A pedestal fan's height is locked by hand with this nut. Heights count from the top of the fixed outer pole, which is 35 mm across.

- A sleeve in that pole carries a right-hand round thread: 37 mm over the crests, 0.9 deep, pitch 3, 2.5 turns from height 0.
- Above it stand six springy fingers round the sliding 25 mm pole. Outside they taper from 29.1 mm across at height 22 to 27.9 at 26. Pressed inward, they grip the pole.
- The fan's neck comes down to 32.5 mm. The nut must still loosen beneath it.
- The grip holds 25 N of head, neck and pole.
- The raw end of the outer pole should not show.
- Turned by dry or damp hands, without tools. Yearly need: 200,000.

The nut has to turn a hand's twist into an inward squeeze. Its inside cone follows the fingers' own taper, 8.4 degrees, from 32 mm across at height 12 to 27 mm at 29. With friction of 0.2 it presses inward with 1/(0.147 + 0.2) = 2.9 times the thread's pull. At 0.15 on the pole, 25 N needs some 58 N of pull, still to be tried.

Half a turn lifts the nut 1.5 mm. Its top is therefore at 31 mm, so it just reaches the neck when loose. The foot reaches 2 mm below the pole's end and hides it.

It is moulded in PP. The thread is round and 0.9 mm deep on an 18.65 mm radius, a stretch of 5 %, so the nut strips off its core without unscrewing. Eight rounded ribs give the hand its hold.

The part in CadQuery (millimetres):

```python
"""Height nut."""

from math import radians, tan
import cadquery as cq

PITCH, THREAD_FOOT, THREAD_PLAY, FLANK = 3, 1.9, 0.15, 30  # of the moulded threads
LOCK_D = 37
LOCK_DEPTH = 0.9
LOCK_TURNS = 2.5
NUT_FOOT, NUT_BAND, NUT_TOP, NUT_RIBS = -2, 14, 31, 8
CONE = ((16, 12), (13.5, 29))  # inside the nut


def turned(*profile):
    """A solid of revolution about Z through corners (r, z) or (r, z, fillet radius)."""
    points = [p[:2] for p in profile]
    section = cq.Sketch().polygon([*points, points[0]])
    for r, z, radius in (p for p in profile if len(p) == 3):
        section = section.reset().vertices(cq.selectors.NearestToPointSelector((r, z, 0))).fillet(radius)
    return cq.Workplane("XZ").placeSketch(section.reset()).revolve(360, (0, 0, 0), (0, 1, 0))


def ridge(d, depth, start, turns, nut=False):
    """A moulded right-hand round thread, d across its crest, that begins above the height start; or that of its nut, which bears on it from below."""
    slope = tan(radians(FLANK))
    foot, way = (d / 2 + THREAD_PLAY, -1) if nut else (d / 2 - depth, 1)
    z = start + 0.4 * PITCH - nut * (THREAD_FOOT - (depth + THREAD_PLAY) * slope + 0.01)
    a, b, c, e = (
        (foot + way * h, z + s * (THREAD_FOOT / 2 - h * slope))
        for h, s in ((depth - 0.2, 1), (-0.3, 1), (-0.3, -1), (depth - 0.2, -1))
    )
    path = cq.Wire.makeHelix(PITCH, turns * PITCH, foot, cq.Vector(0, 0, z))
    return (
        cq.Workplane("XZ")
        .moveTo(*e)
        .threePointArc((foot + way * depth, z), a)
        .lineTo(*b)
        .lineTo(*c)
        .close()
        .sweep(path, isFrenet=True)
    )


bore = LOCK_D / 2 + THREAD_PLAY
nut = turned(
    (bore + 0.1, NUT_FOOT),
    (21, NUT_FOOT),
    (20.7, NUT_BAND, 1),
    (18.3, NUT_BAND),
    (16, NUT_TOP, 0.8),
    (13, NUT_TOP),
    (13, CONE[1][1]),
    CONE[1],
    CONE[0],
    (bore - 0.06, CONE[0][1] - 0.5),
)
nut = nut.union(ridge(LOCK_D, LOCK_DEPTH, 0, LOCK_TURNS + 0.5, nut=True))

rib = (
    cq.Workplane("XY", origin=(20.8, 0, NUT_FOOT))
    .placeSketch(cq.Sketch().rect(3, 8).vertices().fillet(1).reset())
    .extrude(NUT_BAND - NUT_FOOT - 1, taper=0.7)
)
for i in range(NUT_RIBS):
    nut = nut.union(rib.rotate((0, 0, 0), (0, 0, 1), 15 + i * 360 / NUT_RIBS))

result = nut
```
